- The rear member of a welded slab table, 3,200 wide, in a stone saw.
- Corners: the side members are 100 mm square tube, and their ends are cut at 45 degrees. The joints should be closed all round.
- Two short 100 mm square members butt against its front side, 785 left and right of the middle. The table rests on the base right under them, so they are its supports.
- Timber slats lie across its top, which is level with the tops of the other members; they aren't fastened to it.
- Worst load: a bowed slab touches the table only at front and rear, and puts 4 kN on the middle of this member. Sag there should stay under 1 mm.
- Water and slurry run over it all day.
- The maker builds 120 tables a year.

With 4 kN halfway between supports 1,570 apart, the bending moment is 4 x 1.57 / 4 = 1.57 kN m. A cold-formed 100 x 100 x 6 tube, with its rounded corners, has a section modulus of 62,300 mm³, so it sees 25 MPa and sags about 0.5 mm. That is half of what is allowed.

The outside size follows from the corners: a mitre closes all round only between equal sections. The tube is sawn at 45 degrees at both ends, 3,200 long on its outer side and 3,000 on its inner. The mitres need no end caps, and once welded they keep slurry out of the tubes.

A closed tube would blow through the last weld as the air inside heats up, so there is one 6.6 mm vent. It is in the underside, where water doesn't stand on it. The slats need no holes here. S235 welds without preheating, and the tube is painted with the finished table.

The part in FreeCAD (millimetres):

```python
"""Table rear: origin in the middle of the tube, with its front (inner) side toward +y."""

import FreeCAD as App
import Part
from FreeCAD import Vector

SIDES = (-1, 1)
VENT = 6.6  # lets the air out of a welded tube

TABLE_W = 3200
TABLE_TUBE = 100
TABLE_WALL = 6


def rounded_bar(w, h, r, start, end):
    """A bar along x with rounded long edges."""
    bar = Part.makeBox(end - start, w, h, Vector(start, -w / 2, -h / 2))
    return bar.makeFillet(r, [e for e in bar.Edges if abs(e.BoundBox.XLength - (end - start)) < 0.01])


def tube(w, h, wall, start, end):
    """A cold-formed hollow section along x."""
    outer = rounded_bar(w, h, 2 * wall, start, end)
    return outer.cut(rounded_bar(w - 2 * wall, h - 2 * wall, wall, start, end))


def trim(shape, point, way):
    """Cuts away what lies beyond the point, this way."""
    size = 4 * TABLE_TUBE
    waste = Part.makeBox(size, size, size, Vector(-size / 2, -size / 2, 0))
    waste.Placement = App.Placement(point, App.Rotation(Vector(0, 0, 1), way))
    return shape.cut(waste)


length = TABLE_W
wall = TABLE_WALL

# Overlong, so that the mitres cut both ends clean
side = tube(TABLE_TUBE, TABLE_TUBE, wall, -length / 2 - TABLE_TUBE, length / 2 + TABLE_TUBE)
for end in SIDES:
    side = trim(side, Vector(end * (length - TABLE_TUBE) / 2, 0, 0), Vector(end, 1, 0))
side = side.cut(Part.makeCylinder(VENT / 2, wall, Vector(0, 0, -TABLE_TUBE / 2)))

result = side
Part.show(result)
```
